A toy robot needs a dark, glossy face panel that looks like a curved screen. Nothing behind it has to show through.

It sits in a recess in the front of the head. Take the recess floor as datum, with x from the head's middle and z from the head's centre height. The recess is 49.6 mm wide, reaches from z -13.4 to 17, and its walls open outward by 0.7 degrees. The floor is flat, 1.2 mm thick, with a large opening in its middle. Two 2 x 6 mm tapping screws come through it from behind at x ±17, z 1.5, with their heads on its back. No screw may be seen from the front.

Expect thumbs and fingernails, but no rated load. Indoor use. Quantity: 200,000 a year.

The gloss comes from the tool: an ABS moulding from a polished cavity, parted at the rim that rests on the recess floor. It needs no painting.

The outline is 0.1 mm smaller than the recess all round and narrows forward by 0.7 degrees, so it drops in and leaves the cavity freely. The face bulges to 12 mm ahead of the floor at the middle and falls back toward the sides, which gives the curved screen.

Solid, that would sink and spoil the reflection, so the back is hollowed to a skin of 2.5 mm, measured straight back; square to the face that is about 2.0 mm near the sides. Two posts, 4 mm across at the foot, stand in the hollow on the screw positions. Through the 1.2 mm floor, a 6 mm screw has 4.8 mm left for thread. The pilots go 8 mm deep, which thins the posts' mass behind the gloss, and stop short of the face. The posts set the skin's thickness: round the pilot their wall is 1.4 mm, and a gloss face bears only about 60% of the skin. With a skin of 1.3 mm that would be 0.8 mm, and the pilots would end about 0.6 mm short of it, so each post would meet it solid, 4.2 mm across, and two sinks would show in the reflection. The 2.5 mm skin is about 2.3 mm square to the face at the posts; 60% of that is 1.4 mm, just enough, and the pilots run about 0.6 mm into it. The rim is 2.5 mm thick too, because the gate feeds the skin through it, and a rim of 1.2 mm would freeze before the skin is packed. The gate is at the top edge, inside the recess.

The model, in build123d:

```python
"""Visor. Its front faces -y, and the recess floor lies at y = -8.6."""

import math
from build123d import *

AHEAD = (0, -1, 0)
SIDES = (1, -1)
CUT, KEEP = Mode.SUBTRACT, Mode.INTERSECT
DRAFT = 0.7
GAP = 0.1
LEAD_IN = 0.3
PILOT_D = 1.6
POST_D = 4.2
VISOR_X = (0, 12, 20, 26)
VISOR_ROWS = [(-15, -17.6, -16.8, -14.3, -9.4), (-9, -19.7, -18.8, -16.4, -11.7), (-3, -20.6, -19.7, -17.4, -12.7), (3, -20.4, -19.5, -17.1, -12.5), (9, -19.1, -18.2, -15.7, -11.2),
              (14, -16.9, -16, -13.6, -9.4), (18, -14.2, -13.3, -11.2, -7.4)]
VISOR_EDGE = [(0, -13.4), (18.6, -12.2), (20, -8.7), (24.2, -7), (24.8, 0), (23.3, 9), (20.8, 13.9), (16, 15.9), (8, 16.7), (0, 17)]
VISOR_FLOOR = -8.6
VISOR_Z = 1.5
VISOR_WALL = 2.5  # skin and rim; the posts' walls, 1.4 thick, would show as sinks in a thinner skin
VISOR_SCREWS = [(s * 17, VISOR_Z) for s in SIDES]


def tan(angle):
    return math.tan(math.radians(angle))


def rod(start, way, length, d, draft=0):
    """A round post or hole that narrows by its draft along the way."""
    plane = Plane(start, z_dir=way)
    return Solid.make_cone(d / 2, d / 2 - length * tan(draft), length, plane) if draft else Solid.make_cylinder(d / 2, length, plane)


def pilot(start, way, length, d=PILOT_D, draft=DRAFT, lead=LEAD_IN):
    """The hole for a tapping screw or a pin, with its lead-in."""
    return rod(start, way, length, d, draft).fuse(rod(start, way, 1.5 * lead, d + 2 * lead, 45))


def behind(rows, across, inset=0):
    """All that lies behind a face; each row gives a height and the face's y at each distance across."""
    sections = []
    for z, *ys in rows:
        half = [(x, y + inset, z) for x, y in zip(across, ys)]
        points = [(-x, y, z) for x, y, z in half[:0:-1]] + half
        sections.append(Wire([Edge.make_spline(points, parameters=[p[0] for p in points]), *Wire.make_polygon([points[-1], (across[-1], 8, z), (-across[-1], 8, z), points[0]], close=False).edges()]))
    return Solid.make_loft(sections)


def visor_prism(inset, y0, y1, draft=0):
    """The visor's outline, drawn from y0 to y1."""
    def edge(inset, y):
        half = [(x * (1 - inset / 24), y, 1.6 + (z - 1.6) * (1 - inset / 15.2)) for x, z in VISOR_EDGE]
        other = [(-x, y, z) for x, y, z in half]
        return Wire([Edge.make_three_point_arc(other[1], half[0], half[1]), Edge.make_three_point_arc(*half[1:4]), Edge.make_spline(half[3:] + other[-2:2:-1]), Edge.make_three_point_arc(*other[3:0:-1])])
    return Solid.make_loft([edge(inset, y0), edge(inset + abs(y1 - y0) * tan(draft), y1)], ruled=True)


with BuildPart() as visor:
    add(visor_prism(GAP, VISOR_FLOOR, -24, DRAFT))
    add(behind(VISOR_ROWS, VISOR_X), mode=KEEP)
    posts = [rod((x, VISOR_FLOOR, z), AHEAD, 12, POST_D - 0.2, -DRAFT) for x, z in VISOR_SCREWS]
    add((visor_prism(VISOR_WALL + GAP, VISOR_FLOOR, -24, DRAFT) & behind(VISOR_ROWS, VISOR_X, VISOR_WALL)).cut(*posts), mode=CUT)
    add([pilot((x, VISOR_FLOOR, z), AHEAD, 8) for x, z in VISOR_SCREWS], mode=CUT)

result = visor.part
```
